- Job: holds the lower ends of a workshop press's two uprights at their distance and square to each other.
- The uprights are S355 channels, 60 x 35 x 5 mm, with their flat backs facing each other 330 mm apart. Their lower ends are 5 mm above the floor.
- In its lowest place the bed's underside is 92 mm above the floor, and work may hang down through it, so the member should stay low.
- No pressing force passes this far down. It sees the press's weight of about 350 N, knocks, and now and then a person who steps on it (1 kN).
- Oil, chips and dropped parts fall on it.
- The frame is welded and painted as one. 4,000 a year.

Since the uprights already use a 60 x 35 x 5 mm channel, I saw this piece from the same bars, 330 mm long with square ends. That adds no stock size, and its 60 mm back matches the width of the faces it is welded to.

It lies with the back up and the flanges down, from 5 to 40 mm above the floor. That leaves about 52 mm under the lowest bed, and chips and oil don't collect in it as they would in an open trough. The 35 mm flanges give the end welds some height, which keeps the uprights square.

Strength hardly matters: a 1 kN step at the middle makes 1,000 x 330 / 4 over 2,900 mm³, or 28 MPa. It needs no holes.

The model, in CadQuery:

```python
"""Spreader, drawn upside down: its back lies on z = 0 and its flanges point up. In the press the back is on top, 40 mm above the floor."""

import cadquery as cq

OPENING = 330
DEPTH, FLANGE, WALL = 60, 35, 5  # channel of the uprights and the spreader


def channel(web, flange, t):
    """Section of a rolled channel: back on x = 0, flanges toward +x."""
    return cq.Sketch().polygon(
        [
            (0, -web / 2),
            (flange, -web / 2),
            (flange, -web / 2 + t),
            (t, -web / 2 + t),
            (t, web / 2 - t),
            (flange, web / 2 - t),
            (flange, web / 2),
            (0, web / 2),
            (0, -web / 2),
        ]
    )


result = (
    cq.Workplane(cq.Plane(origin=(0, 0, 0), xDir=(0, 0, 1), normal=(1, 0, 0)))
    .placeSketch(channel(DEPTH, FLANGE, WALL))
    .extrude(OPENING / 2, both=True)
)
```
